A dressing table has a fixed mirror, and this part holds its glass. Datum: middle of the lower front edge, z up, y to the rear.

The glass is 3 mm thick and weighs 17 N. It is a disc of 290 mm radius about a centre at z = 200, cut flat at z = 10, and is bonded to the front face on 1 mm of adhesive and tape. The part stands on the table top, which is flat and ends 15 mm behind the datum. Two upright rails lie against its rear in that same plane, at x = ±150. M6 bolts come through them at z = 50 and 250 and reach 8 mm further.

A child may pull forward at the crown with 100 N, which can put about 300 N on a lower bolt. Nothing may show through the front. The edge left round the glass is visible and should look finished, in black, in a dry bedroom. 5,000 a year.

The glass needs a flat, painted face to bond to, and the bolts need thread that stays hidden. A 15 mm MDF board gives both, and fills the space between the datum and the rails. Screw-in M6 inserts, 10 mm long, sit in blind bores 12 mm deep from the rear. That leaves 3 mm of board in front, and room for all 8 mm of each bolt. Their hold at 300 N is to be tested.

I draw the outline 10 mm outside the glass: a 600 mm disc, cut flat at z = 0. The board itself is then the mirror's rim, and no frame has to be made or joined. The flat is 447 mm long, so the board doesn't rock sideways on the top. But it is only 15 mm deep, and with the glass on, the weight lies less than 4 mm behind the front edge and about 230 mm up. A forward lean of 1° tips it over, so a second person must hold it against the rails until all four bolts are in, and the assembly instructions must say so.

A router cuts the curved outline, eases the front edge by 0.5 mm and bores the rear. Paint then covers the face and the rim alike.

CAD program (FreeCAD, mm):

```python
"""Mirror board."""

import math

import FreeCAD as App
import Part
from FreeCAD import Vector

BOARD = 15
EASE = 0.5  # broken edges
MIRROR_D = 600
MIRROR_H = 500
RAIL_X = 150
RAIL_MIRROR_Z = (50, 250)
MIRROR_BORE = (8, 12)
MIRROR_CENTRE = MIRROR_H - MIRROR_D / 2

half_base = math.sqrt((MIRROR_D / 2) ** 2 - MIRROR_CENTRE**2)

left = Vector(-half_base, 0, 0)
right = Vector(half_base, 0, 0)
base = Part.LineSegment(left, right).toShape()
arc = Part.Arc(right, Vector(0, 0, MIRROR_H), left).toShape()
board = Part.Face(Part.Wire([base, arc])).extrude(Vector(0, BOARD, 0))

front_edges = [e for e in board.Edges if all(abs(v.Y) < 1e-6 for v in e.Vertexes)]
board = board.makeChamfer(EASE, front_edges)

bore_d, bore_depth = MIRROR_BORE
insert_bores = [
    Part.makeCylinder(bore_d / 2, bore_depth, Vector(x, BOARD, z), Vector(0, -1, 0))
    for x in (-RAIL_X, RAIL_X)
    for z in RAIL_MIRROR_Z
]

result = board.cut(insert_bores)
Part.show(result)
```
